A ten-key panel needs a layer between its circuit board and its front film. It keeps the film off the switches and seals the panel's rim to the hood. We need 1,000 a year.

Datum: centre of the confirm key; x right, y up the panel. The other keys lie at (±41, 16), (±23, 27), (0, 32.5), (±24.5, 0) and (0, ±16). Each switch is 5.2 mm square and 0.8 high, with a stem that ends 1.5 above the board and travels 0.25. The film is 0.3 thick, with domes 12 or 14 mm across whose hollows are 0.85 deep.

The hood's recess spans x ±51.2, y -27.3 to 135.1. Its ledge lies 1.05 below the hood's face and surrounds an opening of x ±47.4, y -23.3 to 131.1. A clear pane, x ±41, y 50 to 114, lies in the same layer.

Fingers press with about 4 N, and the panel is wiped with 70% ethanol.

What matters here is thickness. A stem 1.5 mm high under a hollow 0.85 mm deep needs more than 0.65 mm of spacer, or the film would rest on the switches. At 0.75 mm, 0.1 mm stays free, and the 0.3 mm film comes flush with the hood: 0.75 + 0.3 = 1.05 mm.

It is die-cut from PET sheet, which stands ethanol and gives flat faces to bond. The adhesive counts in the 0.75 mm: 0.5 mm of PET gets 0.125 mm on each face before it is cut. Added to a 0.75 mm sheet, it would lift the film 0.25 mm above the hood. One cut makes the outline and every opening.

The outline, 102 x 162 mm, overlaps the hood's ledge by at least 3.6 mm all round, so the seal is continuous. The pane's opening leaves 0.3 mm on each side.

All ten key holes are 12.9 mm. That clears the switches and gives the film room to flex. Where keys stand 16 mm apart, a web of 3.1 mm remains; holes as wide as the 14 mm domes would leave only 2 mm to bond and to handle.

CAD program (OpenSCAD, mm):

```openscad
// Key spacer. The origin lies 34 mm below the centre of the confirm key,
// on the face that meets the circuit board; z points to the film.

$fn = 96;
eps = 0.01;

SPACER_T = 0.75;
PAD_X = 51;
PAD_Y = [7, 169];
WINDOW = [-37, 37, 88, 144];
KEY_HOLE_D = 12.9;
KEYS = [
    [-41, 50],    // shake
    [-23, 61],    // empty
    [0, 66.5],    // prime
    [23, 61],     // stop
    [41, 50],     // start
    [-24.5, 34],  // left
    [0, 50],      // up
    [0, 34],      // confirm
    [0, 18],      // down
    [24.5, 34]    // right
];

module rect(x0, x1, y0, y1, r) {
    offset(r = r)
        offset(delta = -r)
            translate([x0, y0])
                square([x1 - x0, y1 - y0]);
}

module round_window(margin, r = 2) {
    rect(WINDOW[0] - margin, WINDOW[1] + margin, WINDOW[2] - margin, WINDOW[3] + margin, r);
}

// Holes of diameter d at the points, from z = 0 up to depth.
module drill(points, d, depth) {
    for (p = points)
        translate([p[0], p[1], -eps])
            cylinder(d = d, h = depth + 2 * eps);
}

difference() {
    linear_extrude(SPACER_T)
        rect(-PAD_X, PAD_X, PAD_Y[0], PAD_Y[1], 2);
    translate([0, 0, -eps])
        linear_extrude(SPACER_T + 2 * eps)
            round_window(4.3);
    drill(KEYS, KEY_HOLE_D, SPACER_T);
}
```
